A magnetic wheel has a brittle ring magnet, 48 mm across (give or take 0.1) and 17 mm long, between two steel discs of 52 mm diameter. The discs' inner faces are 17.2 mm apart and their rims have 0.4 mm chamfers. The magnet's outside is exposed to grit, rust scale and water, and needs a guard. The wheel rolls square along pipes down to 160 mm diameter, so the pipe's crown rises between the discs, and the guard must not touch it or weaken the wheel's grip. It carries no drive load. Quantity is 120 a year.

Steel here would bridge the two discs and short the magnet, so the ring is brass, turned from tube.

The pipe sets the outside diameter. The rims touch it 9 mm either side of the wheel's middle, where a 160 mm pipe has fallen 9² / 160 = 0.51 mm below its crown. At 50 mm diameter the guard lies 1 mm under the rims and stays 0.5 mm clear.

The bore is 48.3 mm. That takes the largest magnet and leaves a film of adhesive, nominally 0.15 mm all round, which also keeps water off the magnet's plating. The wall comes to 0.85 mm. The ring is 17 mm long, 0.2 mm shorter than the gap, so that the discs never clamp it.

The part in build123d (millimetres):

```python
"""Guard ring."""

from build123d import *

SEAM = 0.3
GUARD_D = 50
MAGNET_D = 48
MAGNET_T = 17
GLUE_PLAY = 0.3


def outline(points):
    """A polygon that faces up whichever way its points run."""
    turn = sum(a[0] * b[1] - b[0] * a[1] for a, b in zip(points, [*points[1:], points[0]]))
    with BuildSketch() as s:
        Polygon(*(points if turn > 0 else points[::-1]), align=None)
    return s.sketch


def tube_profile(bore, outside, length, edge=SEAM, start=0):
    """Radius and height round the section of a ring with broken edges."""
    a, b, end = bore / 2, outside / 2, start + length
    inside = [(a + edge, end), (a, end - edge), (a, start + edge), (a + edge, start)] if bore else [(0, end), (0, start)]
    return [(b - edge, start), (b, start + edge), (b, end - edge), (b - edge, end), *inside]


def section(profile):
    """A half section in radius and z, ready to revolve about z."""
    return Plane.XZ * outline(profile)


GUARD_PROFILE = tube_profile(MAGNET_D + GLUE_PLAY, GUARD_D, MAGNET_T, 0.2)

with BuildPart() as p:
    revolve(section(GUARD_PROFILE), Axis.Z)

result = p.part
```
